- Fastens a carriage to an endless toothed belt without cutting it. Two per machine, 400 a year.
- Datum: x along the belt from the carriage's centre, y across from the axis' centre line, z up from the rail seats.
- Belt: HTD 3M, 15 wide, z -2.5 to 12.5, teeth towards the centre line. The land between teeth is at y 11.06, the back at y 12.26; teeth are 1.1 high.
- Return strand: its tooth tips at y -10. Channel floor at z -6.5.
- Carriage plate: z 16 to 24, with M4 screws from above at x ±14, y 3, and a slot 16.2 wide from y -7 to 20.
- A 2 mm clamp plate presses on the belt's back, with M3 screws at x ±3.5, z 19.5.
- Pulley flanges begin 185 from mid-travel; the carriage's centre reaches 159.5 with its buffer squeezed.
- Pull up to 105 N.

The belt has to be held by its teeth, since friction alone would let it creep. Fourteen grooves at 3 mm pitch share the 105 N, 7.5 N a tooth. They are 2 mm wide and 1.2 deep, so the belt rests on its land and not on the tooth tips.

At 44 mm long, the block stays 3.5 mm clear of the pulley flanges in the hardest stop. It ends 3.5 mm above the channel floor and 7 mm from the return strand.

A tongue 16 wide rises into the carriage's slot and takes the clamp's screws above the belt, so the belt needs no holes. Its face lies 0.1 mm below the belt's back: the clamp squeezes the belt before it meets the tongue.

It is milled from 6061 bar, with a 2 mm cutter for the grooves. They are open at the bottom and stop above the belt's upper edge.

The part in CadQuery (millimetres):

```python
"""Belt anchor."""

import math
import cadquery as cq

CARRIAGE_Z = 16
BELT_PITCH = 3
BELT_W = 15
BELT_BACK = 0.8
PULLEY_TEETH = 24
PULLEY_R = PULLEY_TEETH * BELT_PITCH / (2 * math.pi)
BELT_Z = 5
ANCHOR_HALF, ANCHOR_BACK, ANCHOR_LOW, ANCHOR_TEETH = 21, -3, -3, 14
ANCHOR_FACE, ANCHOR_GROOVE, TONGUE_HALF, TONGUE_Z = 11.05, (2, 1.2), 8, (15.5, 23.5)
ANCHOR_SCREWS, CLAMP_SCREWS = [(-14, 3), (14, 3)], [(-3.5, 19.5), (3.5, 19.5)]
CLAMP_Y = PULLEY_R + BELT_BACK
PITCH = {3: 0.5, 4: 0.7, 5: 0.8, 6: 1, 8: 1.25, 10: 1.5}
CORE = {3: 2.5, 4: 3.3, 5: 4.2, 6: 5, 8: 6.8, 10: 8.5}
POINT = math.tan(math.radians(20))  # a 140 degree drill's point, per unit of radius


def block(x0, x1, y0, y1, z0, z1):
    return cq.Workplane("XY", origin=(x0, y0, z0)).box(x1 - x0, y1 - y0, z1 - z0, centered=False)


def tap(size, depth):
    """A blind thread, drilled three pitches deeper."""
    r, floor = CORE[size] / 2, depth + 3 * PITCH[size]
    return (
        cq.Workplane("XZ")
        .polyline([(0, 0), (size / 2, 0), (size / 2, -depth), (r, -depth), (r, -floor), (0, -floor - r * POINT)])
        .close()
        .revolve(360, (0, 0, 0), (0, 1, 0))
    )


ANCHOR_GROOVES = [(k - (ANCHOR_TEETH - 1) / 2) * BELT_PITCH for k in range(ANCHOR_TEETH)]
GROOVE_ENDS = (ANCHOR_LOW - 2, BELT_Z + BELT_W / 2 + 1)

anchor = block(-ANCHOR_HALF - 1, ANCHOR_HALF + 1, ANCHOR_BACK, ANCHOR_FACE, ANCHOR_LOW, CARRIAGE_Z)
# the clamp squeezes the belt before it meets the tongue
anchor = anchor.union(block(-TONGUE_HALF, TONGUE_HALF, ANCHOR_BACK, CLAMP_Y - 0.1, *TONGUE_Z))

grooves = (
    cq.Workplane("XZ", origin=(0, ANCHOR_FACE, 0))
    .pushPoints([(x, sum(GROOVE_ENDS) / 2) for x in ANCHOR_GROOVES])
    .slot2D(GROOVE_ENDS[1] - GROOVE_ENDS[0] + ANCHOR_GROOVE[0], ANCHOR_GROOVE[0], 90)
    .extrude(ANCHOR_GROOVE[1])
)
anchor = anchor.cut(grooves)

for x, y in ANCHOR_SCREWS:
    anchor = anchor.cut(tap(4, 10).translate((x, y, CARRIAGE_Z)))

clamp_holes = (
    cq.Workplane("XZ", origin=(0, CLAMP_Y, 0))
    .pushPoints(CLAMP_SCREWS)
    .circle(3 / 2)
    .extrude(CLAMP_Y - ANCHOR_BACK)
)
anchor = anchor.cut(clamp_holes)

result = anchor
```
